A pressure regulator on a pump cabinet's end wall feeds nitrogen, at up to 2 bar, to a flow sensor on the floor plate; 1,000 cabinets a year need the line between them. From the corner of the regulator's elbow, which looks along +x, the sensor's port face is at (191, −13, −104) mm and looks back along −x; both fittings take 6 mm tube, stop it 10 from those points and need 24 straight. A wheel housing stands in the way from x = 73 to 135, up to z = −81, and above it hangs the pump block, down to z = −59, which sways on rubber mounts.

Both ends are fixed to the cabinet, so a rigid tube will do: annealed 316L, 6 x 1, clean inside and bent to 12, two diameters, at all four corners.

The direct way along the cabinet is the slot, 22 high, between wheel housing and swaying block. The tube runs through it at z = −69, with 9 below it and 7 above for the block's movement.

- **Start:** 47 along x holds the fitting's 10, 25 straight and the first bend.
- **Drop at x = 47:** the tube goes down before it reaches the wheel housing.
- **Second drop at x = 145:** its near side is 7 past the housing's end.
- **Finish:** the last leg of 46 is the bend's 12, 24 straight and the fitting's 10.

The 13 of side offset is spread over the first drop and the long run, which saves two bends.

The model, in CadQuery:

```python
"""Gas feed tube."""

import math
import cadquery as cq

LENGTH = 450
FRAME_T = 2
END_X = LENGTH / 2
BASE_T = 4
BASE_Z = 17
DECK_Z = BASE_Z + BASE_T
REGULATOR_AT = (-55, 135)
REGULATOR_BODY = 32
PUMP_Y = 10
PLATE_W = 168
PAD = 2
PLATE_SIDE = PLATE_W / 2 + PAD
GAS_D = 6
TUBE_WALL = 1
ELBOW_RISE = {8: 10, 6: 9}
TUBE_STOP = 10  # from a fitting's corner, or a straight one's port face, to the tube's end
MANIFOLD_X = 30
MANIFOLD_Y = -93
GALLERY_Z = 10
GAS_METER_L = 46
PLATE_FRONT = PUMP_Y - PLATE_SIDE
REGULATOR_X, REGULATOR_PORT = -END_X + FRAME_T + REGULATOR_BODY / 2, REGULATOR_BODY / 2 + ELBOW_RISE[GAS_D]
DROP_XS = (-160, -62)
GAS_Y = PLATE_FRONT - ELBOW_RISE[GAS_D]
FEED_Z = 66
REGULATOR_OUT = (REGULATOR_AT[0] - REGULATOR_PORT, REGULATOR_AT[1])
GAS_FEED = [(REGULATOR_X, *REGULATOR_OUT), (DROP_XS[0], *REGULATOR_OUT), (DROP_XS[0], GAS_Y, FEED_Z), (DROP_XS[1], MANIFOLD_Y, FEED_Z),
            *[(x, MANIFOLD_Y, DECK_Z + GALLERY_Z) for x in (DROP_XS[1], MANIFOLD_X - GAS_METER_L)]]


def heading(line):
    """The way in which a line leaves its first fitting."""
    return (cq.Vector(line[1]) - cq.Vector(line[0])).normalized()


def centre_line(line, radius, origin):
    """A line's path from tube stop to tube stop, with its corners bent."""
    points = [cq.Vector(p) - cq.Vector(origin) for p in line]
    points[0] += heading(line) * TUBE_STOP
    points[-1] += heading(line[::-1]) * TUBE_STOP
    edges = []
    last = points[0]
    for before, corner, after in zip(points, points[1:], points[2:]):
        come, go = (corner - before).normalized(), (after - corner).normalized()
        lead = radius * math.tan(come.getAngle(go) / 2)
        bend = corner - come * lead
        edges.append(cq.Edge.makeLine(last, bend))
        last = corner + go * lead
        edges.append(cq.Edge.makeTangentArc(bend, come, last))
    edges.append(cq.Edge.makeLine(last, points[-1]))
    return cq.Wire.assembleEdges(edges), cq.Plane(origin=points[0], normal=heading(line))


line = GAS_FEED
d = GAS_D
radius = 2 * GAS_D
wall = TUBE_WALL

path, start = centre_line(line, radius, line[0])

result = cq.Workplane(start).circle(d / 2).circle(d / 2 - wall).sweep(path)
```
